A robot's upper arm needs a link between its shoulder and elbow housings, whose end faces stand 129.55 mm apart on one axis. The shoulder's socket is 80 mm in diameter and 8 mm deep, in a housing 89 mm across; ten radial M3 screws lie 3.3 mm inside its face, the first 18° from a 3 mm clocking dowel. The elbow's socket is 65 mm and 8 mm deep, in a 74 mm housing, with eight such screws, the first 22.5° from its dowel. Both dowels lie 2.5 mm inside the faces, on the same side. At the elbow the screws' tips reach in to radius 28.25 mm. Wires run through the link, which bends under 56 Nm and must hardly give; 2,000 are made a year.

Stiffness decides this link, and both ends must be true to each other. I turn it from 6061-T6 tube, which gives both spigots one axis.

The body is 66 mm outside with a 56 mm bore. Its section modulus is 13,600 mm³, so 56 Nm gives only 4 MPa there. Over 129.55 mm it bends by 0.00023 rad. The straight bore leaves the wires free. Its radius is 28 mm, so the elbow screws' tips end 0.25 mm short of it.

The spigots are 79.96 and 64.96 mm in diameter, 0.04 mm under their sockets. They are 7.5 mm long, so the shoulders seat before the spigots touch bottom. Tapped holes and a dowel's seat lie in each.

Outside, the tube flares to 89 and 74 mm to meet the housings, over 12 mm at the shoulder and 5 mm at the elbow. Each flare ends in a straight rim about 2 mm wide, and rounded corners leave no sharp step to clean.

The part in CadQuery (millimetres):

```python
"""Upper tube."""

import cadquery as cq

UPPER_ARM = 243.55
LEAD = 0.5  # lead-in chamfers
EDGE = 0.3  # broken edges
SLIP = 0.04  # a pilot's play, off the spigot
SPIGOT = 7.5
SOCKET_WALL = 4.5
SEAM_SCREW_AT, SEAM_THREAD, SEAM_DRILL = 3.3, 5.2, 6.4
DOWEL_D = 3
DOWEL_AT = 2.5


class Size:
    """One size of joint. Heights run along its axis from the side port's centre toward the lid."""

    def __init__(self, d, port, screws):
        self.port = port
        self.port_d = d - 1
        self.socket_d = self.port_d - 2 * SOCKET_WALL
        self.seam_angles = [360 / screws * (k + 0.5) for k in range(screws)]


LARGE = Size(d=90, port=60, screws=10)
MEDIUM = Size(d=75, port=54, screws=8)
UPPER_D, UPPER_BORE, UPPER_LENGTH = 66, 56, UPPER_ARM - LARGE.port - MEDIUM.port
FLARE_RIM, FLARE_R, BIG_FLARE, SMALL_FLARE = 3, 4, 12, 5


class R(float):
    """A corner's radius; a plain number is a chamfer."""


def section(*corners):
    """Half section of a round piece about Z. Corners are (diameter, z), with a chamfer or R(radius) if broken."""
    points = [(d / 2, z) for d, z, *_ in corners]
    half = cq.Sketch().polygon(points + points[:1])
    for d, z, size in (c for c in corners if len(c) == 3):
        half.reset().vertices(cq.selectors.NearestToPointSelector((d / 2, z, 0)))
        if isinstance(size, R):
            half.fillet(float(size))
        else:
            half.chamfer(size)
    return half.reset()


def spigot_holes(s):
    """The tapped holes and the dowel's seat in a seam's spigot."""
    r = s.socket_d / 2
    screw = cq.Workplane("YZ", origin=(r, 0, -SEAM_SCREW_AT))
    screw_hole = screw.circle(1.5).extrude(-SEAM_THREAD).union(screw.circle(1.25).extrude(-SEAM_DRILL))
    holes = cq.Workplane("YZ", origin=(r, 0, -DOWEL_AT)).circle(DOWEL_D / 2).extrude(-SEAM_THREAD)
    for angle in s.seam_angles:
        holes = holes.union(screw_hole.rotate((0, 0, 0), (0, 0, 1), angle))
    return holes


def tube_section(d, bore, length, foot, head, foot_flare):
    """A tube that flares to a seam of size foot at z = 0, and to one of size head at its length."""
    low, high = foot.socket_d - SLIP, head.socket_d - SLIP
    return section((bore, -SPIGOT, LEAD), (low, -SPIGOT, LEAD), (low, 0), (foot.port_d, 0, EDGE), (foot.port_d, FLARE_RIM, R(2)), (d, FLARE_RIM + foot_flare, R(FLARE_R)),
                   (d, length - FLARE_RIM - SMALL_FLARE, R(FLARE_R)), (head.port_d, length - FLARE_RIM, R(2)), (head.port_d, length, EDGE), (high, length),
                   (high, length + SPIGOT, LEAD), (bore, length + SPIGOT, LEAD))


def tube(d, bore, length, foot, head, foot_flare):
    head_holes = spigot_holes(head).rotate((0, 0, 0), (1, 0, 0), 180).translate((0, 0, length))
    return (
        cq.Workplane("XZ")
        .placeSketch(tube_section(d, bore, length, foot, head, foot_flare))
        .revolve(360, (0, 0), (0, 1))
        .cut(spigot_holes(foot))
        .cut(head_holes)
    )


UPPER_TUBE = (UPPER_D, UPPER_BORE, UPPER_LENGTH, LARGE, MEDIUM, BIG_FLARE)

result = tube(*UPPER_TUBE)
```
